I need a tyre for a solar toy car that has very little torque to spare: each driven wheel pushes with about 13 mN. The tyre must be light, grip smooth floors and go on by hand without glue.

The rim has a seat of 9.9 mm diameter between a flange and a lip, both 10.3 mm across and 8.0 mm apart. Measured from the axle's centre, the lowest part of the car reaches 6.7 mm down and must clear the floor by at least 1 mm. The nearest bodywork is 8.7 mm away and must not be touched. The car weighs about 20 g. Now and then a hand presses 25 N onto a wheel, and the tyre should spring back. 200,000 a year.

Those two distances put the fitted tyre's radius between 7.7 and 8.7 mm, so I aim for about 8.

EVA sponge is light, grips, and springs back after a press. It comes as extruded tube, so each tyre is a ring sawn off and then ground round at its outer edges, with no mould to pay for.

The bore is cut at 9.1 mm. On the 9.9 mm seat it stretches by 9%, and that holds the tyre without glue while it still slips over the 10.3 mm lip by hand. The stretch also makes the ring grow, so it is cut at 15.6 mm outside and ends near 16 mm when fitted.

It is 8 mm wide and fills the space between flange and lip. The outer edges are rounded by 0.6 mm.

CAD program (CadQuery, mm):

```python
"""Tyre. Stretched over the rim's seat, between its flanges, it grows to 16.2 across. It is drawn as cut"""

import cadquery as cq

TYRE_D, TYRE_W, TYRE_BORE, TYRE_EDGE = 15.6, 8, 9.1, 0.6

result = (
    cq.Workplane("XY")
    .circle(TYRE_D / 2)
    .extrude(TYRE_W)
    .edges("%CIRCLE")
    .fillet(TYRE_EDGE)
    .faces(">Z")
    .workplane(origin=(0, 0, TYRE_W))
    .hole(TYRE_BORE)
)
```
